The lower edge of a mower's cover hits trees, kerbs and edging stones all day. We want a replaceable band there that takes the scuffs, 20,000 a year.

Datum: the cover's rim plane, z 0, down negative; y 0 over the drive axle, nose to -y. The band follows the cover's plan: nose arc R380 with its foremost point at y -425, corners R110, flanks at x ±200. The wheel arches begin at y -115. Seven tabs of the cover hang behind the band, with their faces 2.9 mm inside the outline at z 0 and leaning in by 1° below: one 105 mm wide at the middle of the nose, one about 20 mm wide at each plug, and one 30 mm wide on each flank at y -250. The cover's lip stands just above the band, 0.4 mm inside the outline. Four plugs with 7 mm shanks hold band and tabs together at z -19: two on the nose arc at x ±123, two on the flanks at y -131.

At the nose the rim plane is 98 mm above the ground; keep at least 50 mm free for grass. A wall strike brings up to 700 N. It must survive frost and sun, and slide over grass without catching.

This band is meant to be hit, so toughness matters more than stiffness. I choose PP, moulded: it dents and springs back, and it is cheap to replace. It must be an impact copolymer, black and stabilised against UV, because plain PP turns brittle near 0 °C and cracks in the sun.

It is 40 mm high, which leaves 58 mm above the ground at the nose. The wall is 2.8 mm, which leaves 0.1 mm to the cover's tabs. Where a tab stands, a 700 N strike closes that gap and passes through the band into the tab, and the plugs only hold the band in place. Between the tabs the band gives by about 0.5 mm, and a garden wall then meets the cover's lip. A kerb lower than the rim bends the band alone there, and only the PP's toughness helps; the longest free run is 160 mm, round each corner.

The lower edge is rounded with R10 so that it rides over grass. It turns inward to 13 mm from the outline. Without that return the long flanks would be thin strips that flap and bow. The band ends at y -118, just ahead of the wheel arches, and is open to the rear.

The walls lean by 1° for the draw. The four holes of 7.2 mm point sideways. Drilling them in a jig is simpler than four slides, and it places them square to the curved face.

The model, in CadQuery:

```python
"""Skirt."""

import cadquery as cq
from math import asin, cos, pi, sin

SIDES = (1, -1)
HALF_WIDTH, NOSE_Y, NOSE_R, CORNER_R = 200, -425, 380, 110
SKIRT_H, SKIRT_WALL, SKIRT_R, SKIRT_RETURN, SKIRT_END = 40, 2.8, 10, 13, -118
PLUG_HOLE = 7.2
PLUG_DROP = 19
PLUG_FRONT_X = 123
PLUG_SIDE_Y = -131

NOSE_ANGLE = asin((HALF_WIDTH - CORNER_R) / (NOSE_R - CORNER_R))
CORNER_X, CORNER_Y = HALF_WIDTH - CORNER_R, NOSE_Y + NOSE_R - (NOSE_R - CORNER_R) * cos(NOSE_ANGLE)


def nose_plan(inset, rear, z=0):
    """The plan of nose and flanks, from the nose back to y = rear."""
    r = CORNER_R - inset
    corner = lambda side, a: (side * (CORNER_X + r * sin(a)), CORNER_Y - r * cos(a))
    return (
        cq.Workplane("XY", origin=(0, 0, z))
        .moveTo(*corner(-1, NOSE_ANGLE))
        .threePointArc((0, NOSE_Y + inset), corner(1, NOSE_ANGLE))
        .threePointArc(corner(1, 1), corner(1, pi / 2))
        .lineTo(HALF_WIDTH - inset, rear)
        .lineTo(inset - HALF_WIDTH, rear)
        .lineTo(*corner(-1, pi / 2))
        .threePointArc(corner(-1, 1), corner(-1, NOSE_ANGLE))
        .close()
    )


def plug_planes():
    """Where the four plugs sit on the skirt, in the skirt's frame; each normal points outward."""
    front = asin(PLUG_FRONT_X / NOSE_R)
    places = [((side * PLUG_FRONT_X, NOSE_Y + NOSE_R * (1 - cos(front))), (side * sin(front), -cos(front))) for side in SIDES]
    places += [((side * HALF_WIDTH, PLUG_SIDE_Y), (side, 0)) for side in SIDES]
    return [
        cq.Workplane(cq.Plane(origin=(*at, -PLUG_DROP), xDir=(0, 0, 1), normal=(*out, 0))).workplane(offset=-0.25)
        for at, out in places
    ]


def plug_pins():
    """The holes for the plugs."""
    return [plane.workplane(offset=-9).circle(PLUG_HOLE / 2).extrude(14) for plane in plug_planes()]


def skirt_body(depth, rear):
    """The skirt as one solid, or the room inside it."""
    body = nose_plan(depth, rear).extrude(depth - SKIRT_H, taper=1)
    return body.faces("<Z").edges("not >Y").fillet(SKIRT_R - depth)


drilled = True

skirt = (
    skirt_body(0, SKIRT_END)
    .cut(skirt_body(SKIRT_WALL, SKIRT_END + 10))
    .cut(nose_plan(SKIRT_RETURN, SKIRT_END + 10, -SKIRT_H).extrude(5))
)
if drilled:
    for pin in plug_pins():
        skirt = skirt.cut(pin)

result = skirt
```
